When the mains drops out for a moment, this part keeps a 600 W supply running.
- Charged to 390 V; the converter behind it draws 630 W and works down to 320 V.
- It must last at least 12 ms, also with a part at the bottom of its tolerance.
- Board holes: two, 2 mm across, 10 apart, in a board 1.6 thick.
- Room: 34 across, centred between the holes, but on one side a pin header, 4 high, comes within 16.4 of that centre. A heat sink at up to 90 °C hangs 50 above the board; keep 4 mm from it.
- Air inside reaches 65 °C.
- Quantity 100,000 a year, and it should stand up to transport.

12 ms at 630 W is 7.56 J. Between 390 and 320 V that takes 2 x 7.56 / (390² - 320²) = 304 µF, so with a 20% tolerance at least 380 µF nominal. I choose a 470 µF, 450 V aluminium electrolytic. At 20% low it still gives 9.3 J, or 14.8 ms.

Film capacitors last longer but wouldn't fit this value in the room. The electrolytic can is 30 across and 45 tall, which leaves 1.4 mm at the pin header, 2 mm elsewhere round it and 5 under the heat sink. I take the 105 °C grade because of that hot neighbour.

Snap-in terminals, 1.75 thick and 10 apart, fit the 2 mm holes and hold the can for soldering. Two leads are little support for a tall can of some 48 g, so a bead of silicone goes round its foot.

The model, in CadQuery:

```python
"""Bulk capacitor."""

import cadquery as cq

BOARD_T = 1.6
LEAD_END = -BOARD_T - 1.4
BULK_LEADS = [(5, 0, 1.75), (-5, 0, 1.75)]  # snap-in, for 2 mm holes


def leads(pins, top):
    wires = cq.Workplane("XY", origin=(0, 0, LEAD_END))
    for x, y, d in pins:
        wires = wires.moveTo(x, y).circle(d / 2)
    return wires.extrude(top - LEAD_END)


can = (
    cq.Workplane("XY")
    .circle(15)
    .extrude(45)
    .edges("%CIRCLE")
    .fillet(1)
    .union(leads(BULK_LEADS, 1))
)

result = can
```
